A portable heater's barrel rests on a folded steel channel. The channel's rear end is open, and its side wall is free to flap there. This part closes one half of that end and ties wall to floor.

Datum: the floor's upper face, the channel's centre plane and its rear edge.

- Side wall: 1.2 mm steel, inner face 175.8 mm from the centre plane, 88 mm high. The bend at its foot has a 1.2 mm inside radius.
- Floor: flat, 1.2 mm steel.
- Barrel: 303 mm radius, axis 336 mm above the floor, running over the part. It must not touch.
- Keep 28 mm from the centre plane free, so that a fuel-pipe bracket can pass in from the rear.
- Nothing may stand out behind the rear edge.
- It carries no equipment. It sits in dust and damp, and is coated together with the channel.
- 3,000 a year.

The job is to hold two thin sheets square, so the part is a wall with two flanges turned forward: one against the side wall, 21 mm long, and one on the floor, 17 mm long. Both are wide enough for spot welds, which leave nothing standing out behind.

I use 1.5 mm DC01, laser cut and folded. It welds readily to the channel and takes the same powder coat.

The wall runs from 28 mm off the centre plane out to the side wall. Its top edge is an arc of 305 mm radius round the barrel's axis, which leaves 2 mm of air under the barrel. The wall is therefore 32 mm high at its inner end and 83 mm at the outer.

The side flange starts 4.8 mm above the floor, and the floor flange stops almost 6 mm short of the side wall. Both clear the channel's own bend, and the two folds don't run into each other.

The model, in OpenSCAD:

```openscad
/*
Far bracket.

Drawn in the heater's own coordinates, in mm: x runs to the rear, z up, and y = 0 is the channel's centre plane.
The channel's rear edge lies at x = 738 and its floor's upper face at z = 444.2.
*/

$fn = 96;

SHEET = 1.2;
THICK = 1.5;
SEAM = 310;
HALF_H = 130;
EMBOSS = 3;
DECK = SEAM + HALF_H;
AXIS = 780;
BARREL_R = 303;
NOTCH_W = 56;
SADDLE_X = [-484, 738];
SADDLE_Y = 177;
BOX_SCREW_Z = [457, 520];

FLOOR = DECK + EMBOSS;

// outer faces of the bracket
x = SADDLE_X[1];
y = SADDLE_Y - SHEET;
foot = FLOOR + SHEET;
z0 = FLOOR + 6;
z1 = BOX_SCREW_Z[1] + 7;
y0 = NOTCH_W / 2;
y1 = y - THICK / 2 - 5;

// Sheet bent once, with an inside radius of one thickness.
// From the outer corner the flange runs along -x and the web along y, up or down by its sign.
module strip(flange, web, t, width) {
    s = web > 0 ? 1 : -1;
    step = 360 / $fn;
    linear_extrude(width, center = true)
        polygon(concat(
            [[-flange, 0]],
            [for (a = [0 : step : 90]) 2 * t * [sin(a) - 1, s * (1 - cos(a))]],
            [[0, web], [-t, web]],
            [for (a = [90 : -step : 0]) t * [sin(a) - 2, s * (2 - cos(a))]],
            [[-flange, s * t]]
        ));
}

module bracket() {
    translate([x, y, (z0 + z1) / 2])
        strip(20 + THICK / 2, y0 - y, THICK, z1 - z0);

    // the foot
    translate([x, (y0 + y1) / 2, foot])
        rotate([90, 0, 0])
            strip(16 + THICK / 2, z0 + 5 - foot, THICK, y1 - y0);
}

// clearance around the barrel
module barrel() {
    translate([x - THICK / 2, 0, AXIS])
        rotate([0, 90, 0])
            cylinder(h = 8, r = BARREL_R + 2, center = true, $fn = 720);
}

difference() {
    bracket();
    barrel();
}
```
